To check a robot's slewing axis by eye, a fitter lines up two marks, one on the fixed base and one on the turning housing just above it. Each sits on a milled flat about 169 mm from the axis, over two M3 threads 15 mm apart on a level line. The flat is at least 40 mm wide. Measured from the middle of the threads, it reaches 9 mm towards the moving joint, which lies above the lower mark and below the upper one, and 11 mm the other way. The marks must stay readable among dust and wiping rags; 600 a year.

Both places have the same threads and the same 9 mm to the joint, so one symmetrical plate serves for both. It is 24 × 14 mm and reaches 7 mm from the screws' line, which keeps it 2 mm short of the joint.

The line is 0.4 mm wide, 12 mm long and 0.3 mm deep. At a radius of 169 mm its width is 0.14° of slew, fine enough for a check by eye. Being engraved, it can't be wiped off as print can.

I cut the plate from 1 mm aluminium 5052 by laser, and the same laser engraves the line, so line and holes are placed in one setting. The M3 button heads are 5.7 mm across and stay 4.6 mm clear of the middle. Tumbling takes off the burrs.

The model, in CadQuery:

```python
"""Zero mark."""

import cadquery as cq

CLEARANCE = {3: 3.4, 4: 4.5, 5: 5.5, 6: 6.6, 8: 9, 10: 11, 12: 13.5, 16: 18}
MARK_LONG, MARK_HIGH, MARK_THICK, MARK_SPOTS = 24, 14, 1, [(-7.5, 0), (7.5, 0)]  # zero marks of axis 1
MARK_TICK = (0.4, MARK_HIGH - 2)


mark = (
    cq.Workplane("XY")
    .rect(MARK_LONG, MARK_HIGH)
    .extrude(MARK_THICK)
    .edges("|Z")
    .fillet(1)
    .faces(">Z")
    .workplane(origin=(0, 0, MARK_THICK))
    .pushPoints(MARK_SPOTS)
    .hole(CLEARANCE[3])
    .faces(">Z")
    .workplane(origin=(0, 0, MARK_THICK))
    .rect(*MARK_TICK)
    .cutBlind(-0.3)
)

result = mark
```
